Between the robot's chassis and its waist we need an upright that carries the whole upper figure. It stands on a steel foot plate and ends under a steel flange plate, 589 mm higher; both become one frame with it.

The upper body's spine, a 30 mm square tube, comes down through the flange and reaches 100 mm into your part. Three M6 screws from behind, 28, 55 and 82 mm below your top end, pull the spine's rear face against you. The flange centres it sideways; its opening is 31 mm wide and 34 mm fore and aft. Leave the spine some room fore and aft while it is lowered in.

Nine leads run up the front, side by side, 37 mm wide in all, and are tied on. The worst load is a lean on the tray, 200 N at 465 mm ahead: 93 N m all the way down. The space is dry but may get damp. 300 a year.

A square tube gives the spine a flat wall to be pulled against and the leads a flat face to lie on. I take 40 × 2 mm mild steel tube, sawn to 589 mm. Its front just holds the 37 mm of leads. Inside it measures 36 mm, so the 30 mm spine has 6 mm to spare there; the flange's opening leaves it 4 mm as it goes in. Welded tube has a bead inside along its seam, so the seam must face sideways, where the spine stands 3 mm clear, and never to the rear.

The section modulus is about 3,500 mm³, or some 3,100 where a screw hole cuts the rear wall, so 93 N m gives about 30 MPa. Stiffness is good too: the tube bends by 0.2° over its length, which lowers the tray's front edge by under 2 mm.

Only the rear wall is drilled, with three 7 mm holes for the M6 screws, so the tied leads meet no hole. Mild steel welds easily to both plates, and the frame is painted afterwards.

The part in CadQuery (millimetres):

```python
"""Mast. Its lower end is at z = 0 and its rear faces +y; the heights below are measured from the floor."""

import cadquery as cq

WAIST_Z = 922
PLATE_Z = 70
PLATE_T = 6.35
PLATE_TOP = PLATE_Z + PLATE_T
PILLAR_L = 118
DECK_Z, DECK_T = PLATE_TOP + PILLAR_L, 3.04
DECK_TOP = DECK_Z + DECK_T
TOP_Z = DECK_TOP + PILLAR_L
TOP_TOP = TOP_Z + PLATE_T
MAST = 40
MAST_WALL = 2
MAST_Z = TOP_TOP + PLATE_T
WAIST_T = 4.76
MAST_L = WAIST_Z - WAIST_T - MAST_Z
WAIST_SCREW_Z = (835, 862, 889)
MAST_HOLE = 7


def square_tube(size, wall, length):
    bore = (
        cq.Workplane("XY")
        .rect(size - 2 * wall, size - 2 * wall)
        .extrude(length)
        .edges("|Z")
        .fillet(wall)
    )
    return (
        cq.Workplane("XY")
        .rect(size, size)
        .extrude(length)
        .edges("|Z")
        .fillet(2 * wall)
        .cut(bore)
    )


screw_holes = (
    cq.Workplane("XZ")
    .pushPoints([(0, z - MAST_Z) for z in WAIST_SCREW_Z])
    .circle(MAST_HOLE / 2)
    .extrude(-MAST)  # through the rear wall only
)

mast = square_tube(MAST, MAST_WALL, MAST_L).cut(screw_holes)

result = mast
```
